A car charger's Type 2 outlet points 45 degrees downward from its polycarbonate front shell. This part forms the well that receives the plug. Distances are in mm from the plug's axis and behind the rim; y points to the well's flat.

- **Plug:** IEC 62196-2, D-shaped well 51.8 across, flat at 18.9, 35.5 deep.
- **Front shell:** D-shaped opening, 56.7 across. Around its upper half the inner face is flat, 8.7 behind the rim, and slopes back above y = 26. The lower half cuts into the shell's sloping underside, whose inner face is 20 behind the rim at the bottom.
- **Contact carrier:** closes the back, with 4 mm holes at (±25.7, 21.5) and (±30.4, -14.2). A D-shaped seal, 1.5 thick, lies in its 2 deep groove.
- **Lock:** a 7.3 mm spout with a 6 x 1 O-ring enters through the flat, 18 behind the rim. The actuator's screw holes are at (±21.5, 31), 29 behind it.
- **Cover:** the station's outer cover, 2.5 thick, surrounds the rim and is flush with it; its D-shaped opening is 56.9 across. It swings past the lower lip, which must fall back by 10 degrees.
- **Load:** 100 N along the axis, both ways.
- **Use:** outdoors, -30 to +40 °C, IP54; 100,000 a year.

The well must guide the plug, pass its force to the shell and keep rain out of the electronics. I mould it in polycarbonate like the shell, so that the two can be welded.

A flange 1.8 mm thick follows the shell's inner face around the opening. A pull on the plug presses it against the shell, and only a push loads the weld.

The well tapers from 52.3 to 51.6 mm, so it leaves its core, and a 1.2 mm lead-in at the rim catches the plug. The lower lip is cut back by 10 degrees for the cover.

Behind, four pillars take the contact carrier's screws. A 100 N push on the axis loads the lower two with 30 N each and the upper two with 20 N. A tongue 0.85 mm high enters the carrier's groove and leaves the seal 1.15 mm of its 1.5 mm, a squeeze of 23%.

The lock's hole is 7.6 mm wide and is formed by a slide. It leaves the 1 mm O-ring cord 0.8 mm, or 20% squeeze. The O-ring is 8 mm across, 0.4 mm more than the hole, so a sharp mouth could shave it and let rain in. The spout has 0.15 mm of play to each side, which takes the ring out to 8.3 mm, so a lead-in 0.4 mm deep opens the mouth to 8.4 mm. It ends 0.45 mm before the middle of the seated ring. Two more pillars carry the actuator.

The part in build123d (millimetres):

```python
"""Socket housing. The well of the Type 2 socket, on a saddle that is welded into the nose of the front shell.

The origin is on the plug's axis at the rim, with z out of the well. The forms of the shell and the cover are
drawn on the wall, with y up and z out of the wall, and then moved here.
"""

from functools import cache
from math import atan2, cos, degrees, radians, sin, tan
from build123d import *

CUT, KEEP = Mode.SUBTRACT, Mode.INTERSECT
DRAFT = 0.6
PILOT = 2.9
SMALL_PILOT = 2.4
HEIGHT = 256
WALL = 2.5
FACET_HALF = 64
TOP_Z = 80
EDGE_Z = 60
LEAN = 7
SWEEP = 29.5
KEEL_Y, KEEL_ANGLE, BELLY_R, CHIN_R, NOSE_R = -7.5, 34.5, 45, 28, 9
SLIT_Y = 152
MOUTH, SOCKET_TILT, NOSE_SET = (0, 20.5, 87.5), 45, 6.5  # the rim is flush with the cover, the front shell's nose set back
WELL_R = 25.9
WELL_FLAT = 18.9
WELL_DEPTH = 35.5
SCARF = 10
LEAD_IN = 1.2
SOCKET_SCREWS = [(s * 33.5 * cos(radians(a)), 33.5 * sin(radians(a))) for a in (40, -25) for s in (-1, 1)]
LOCK_AT = 18
LOCK_BASE = 21.7
LOCK_HOLE = 7.6
LOCK_SEAT = 29
LOCK_SCREWS = [(-21.5, 31), (21.5, 31)]
SHELL, SHELL_GAP, SHELL_HALF, SHELL_TOP, SHELL_FOOT, SHELL_INSET = 2.2, 4, 72.3, 223, 12.5, 8
RIM_Z = 48
NOTCH_X, NOTCH_Y, NOTCH_R = 49, 39.5, 6.2  # the front shell's outline has a notch for a screw on each side of the socket


def slope(angle):
    return tan(radians(angle))


FACET = Plane(Pos(0, SLIT_Y, TOP_Z + (HEIGHT - SLIT_Y) * slope(LEAN)) * Rot(-LEAN, 0, 0))
FLANK = Plane(Pos(FACET_HALF, 0, TOP_Z) * Rot(0, SWEEP, 0))
KEEL = Plane(Pos(0, KEEL_Y, EDGE_Z) * Rot(0, 0, KEEL_ANGLE) * Rot(90 - DRAFT, 0, 0))
SOCKET = Plane(Pos(MOUTH) * Rot(SOCKET_TILT, 0, 0))
BOLT = Plane((0, LOCK_BASE, -LOCK_AT), x_dir=(1, 0, 0), z_dir=(0, 1, 0))  # in the socket's frame
LIP = Plane(Rot(SCARF, 0, 0))  # likewise


def disc(d):
    with BuildSketch() as s:
        Circle(d / 2)
    return s.sketch


def rect(w, h, r=0):
    with BuildSketch() as s:
        RectangleRounded(w, h, r) if r else Rectangle(w, h)
    return s.sketch


def slot(w, length):
    with BuildSketch() as s:
        SlotOverall(length, w, rotation=90)
    return s.sketch


def shape(*corners):
    """A polygon, anticlockwise; a third number rounds that corner."""
    with BuildSketch() as s:
        Polygon(*[c[:2] for c in corners], align=None)
        for x, y, r in (c for c in corners if len(c) > 2):
            fillet(s.vertices().sort_by_distance((x, y, 0))[0], r)
    return s.sketch


def mirrored(*right):
    return [*right, *[(-c[0], *c[1:]) for c in right[::-1] if c[0]]]


def dee(by, ears=0):
    """The outline of the Type 2 well, grown all round, with or without ears for the socket's screws."""
    with BuildSketch() as s:
        Circle(WELL_R + by)
        split(bisect_by=Plane.XZ.offset(-WELL_FLAT - by))
        fillet(s.vertices().group_by(Axis.Y)[-1], 3 + by)
        if ears:
            with Locations(SOCKET_SCREWS):
                Circle(ears)
    return s.sketch


def pad(sketch, start, end, at=((0, 0),), draft=DRAFT, on=Plane.XY, mode=Mode.ADD):
    """Extrudes the sketch from one height over a plane to another, narrowing by the draft, at each place."""
    solid = extrude(sketch, abs(end - start), dir=(0, 0, 1), taper=draft, mode=Mode.PRIVATE).solid()
    solid = solid if end > start else solid.mirror(Plane.XY)
    add([on.location * Pos(x, y, start) * solid for x, y in at], mode=mode)


def band(outer, inner, start, end, on=Plane.XY, mode=Mode.ADD):
    pad(outer - inner, start, end, draft=0, on=on, mode=mode)


def edges_on(part, *planes):
    return [e for e in part.edges() if all(abs(p.to_local_coords(e @ t).Z) < 1e-4 for p in planes for t in (0, 0.5, 1))]


def keel_y(x, inset):
    return KEEL_Y + abs(x) * slope(KEEL_ANGLE) + inset / cos(radians(KEEL_ANGLE))


def keel_x(y, inset):
    return (y - keel_y(0, inset)) / slope(KEEL_ANGLE)


@cache
def shield(inset):
    """All that lies so far under the cover's skin: facet, flanks, chins, nose and belly."""
    nose, flank, keel = SOCKET.offset(-inset), FLANK.offset(-inset), KEEL.offset(-inset)
    with BuildPart() as p:
        pad(rect(110, 300), -5, 125, [(55, 120)], 0)
        for plane in (FACET.offset(-inset), flank, keel, nose):
            split(bisect_by=plane, keep=Keep.BOTTOM)
        fillet(edges_on(p, flank, keel), CHIN_R - inset)
        mirror(about=Plane.YZ)
        fillet(edges_on(p, keel, Plane.YZ), BELLY_R - inset)
        fillet(edges_on(p, nose), NOSE_R - inset)
    return p.part


@cache
def belly(inset):
    with BuildPart() as p:
        pad(rect(120, 320), -10, 130, [(60, 120)], 0)
        split(bisect_by=KEEL.offset(-inset), keep=Keep.BOTTOM)
        mirror(about=Plane.YZ)
        fillet(edges_on(p, KEEL.offset(-inset), Plane.YZ), BELLY_R - inset)
    return p.part


def shell_corners(by):
    """The front shell's outline, grown all round."""
    half, foot, inset = SHELL_HALF + by, SHELL_FOOT - by, SHELL_INSET - by
    side, roof = NOTCH_X - NOTCH_R + by, NOTCH_Y + NOTCH_R - by
    notch = [(side, keel_y(side, inset), NOTCH_R + by), (side, roof, NOTCH_R - by), (keel_x(roof, inset), roof, NOTCH_R + by)]
    return mirrored((keel_x(foot, inset), foot, 20 + by), *notch, (half, keel_y(half, inset), 10 + by), (half, SHELL_TOP + by, 10 + by))


def shell_plan(by):
    return shape(*shell_corners(by))


@cache
def hood(inset):
    """The front shell's form, so far under its skin."""
    with BuildPart() as p:
        pad(shell_plan(-inset), RIM_Z, 110, draft=1)
        add(shield(SHELL_GAP + inset), mode=KEEP)
        split(bisect_by=SOCKET.offset(-NOSE_SET - inset), keep=Keep.BOTTOM)
    return p.part


def well(mode):
    pad(dee(0.25), 0, -WELL_DEPTH, draft=0.55, mode=mode)
    for rim in (Plane.XY, Plane(LIP.location * Pos(0, -0.4))):
        pad(dee(0.25 + LEAD_IN), 0, -3, draft=35, on=rim, mode=mode)
    pad(disc(3.8), 0, -21, SOCKET_SCREWS[:2], mode=mode)


def lock_hole(mode):
    pad(disc(LOCK_HOLE), -3.5, 60, draft=0, on=BOLT, mode=mode)
    pad(disc(LOCK_HOLE + 1.5), 0, -1, draft=45, on=BOLT, mode=mode)  # the O-ring's lead-in, 8.4 wide at the wall's face and 0.4 deep


def saddle(inset):
    return hood(SHELL + inset).moved(SOCKET.location.inverse())


with BuildSketch() as flange:
    add(dee(5.3, ears=5.5))
    with Locations([(x, y - 5) for x, y in LOCK_SCREWS]):
        add(slot(9, 19))
with BuildPart() as barrel:
    pad(dee(2.3), -21, 0)
    split(bisect_by=LIP, keep=Keep.BOTTOM)  # the lower lip is cut back, so that the cover swings over it
    add(belly(WALL + 0.4).moved(SOCKET.location.inverse()), mode=KEEP)
with BuildPart() as front:
    pad(rect(100, 100), 0, -20.5, draft=0)
    pad(rect(100, 60), 0, -33, [(0, 10)], 0)
    add(saddle(0), mode=CUT)
with BuildPart() as p:
    pad(flange.sketch, -5, -35, draft=1)
    add(saddle(0), mode=KEEP)
    add(saddle(1.8), mode=CUT)
    pad(dee(2.7), 0, -WELL_DEPTH, draft=0.8)
    pad(disc(7.6), 0, -WELL_DEPTH, SOCKET_SCREWS)
    for x, y in SOCKET_SCREWS:
        pad(Rot(0, 0, degrees(atan2(y, x))) * rect(5, 2.6), 0, 1 - WELL_DEPTH, [(0.87 * x, 0.87 * y)])
    pad(disc(6.4), 0, -LOCK_SEAT, LOCK_SCREWS)
    add(front.part, mode=CUT)
    add(barrel.part)
    band(dee(1.8), dee(0.4), -WELL_DEPTH, -WELL_DEPTH - 0.85)  # tongue that presses the seal
    for feature in (well, lock_hole):
        feature(CUT)
    pad(disc(PILOT), -WELL_DEPTH, -25, SOCKET_SCREWS, mode=CUT)
    pad(disc(SMALL_PILOT), -LOCK_SEAT, -14.8, LOCK_SCREWS, mode=CUT)

result = p.part
```
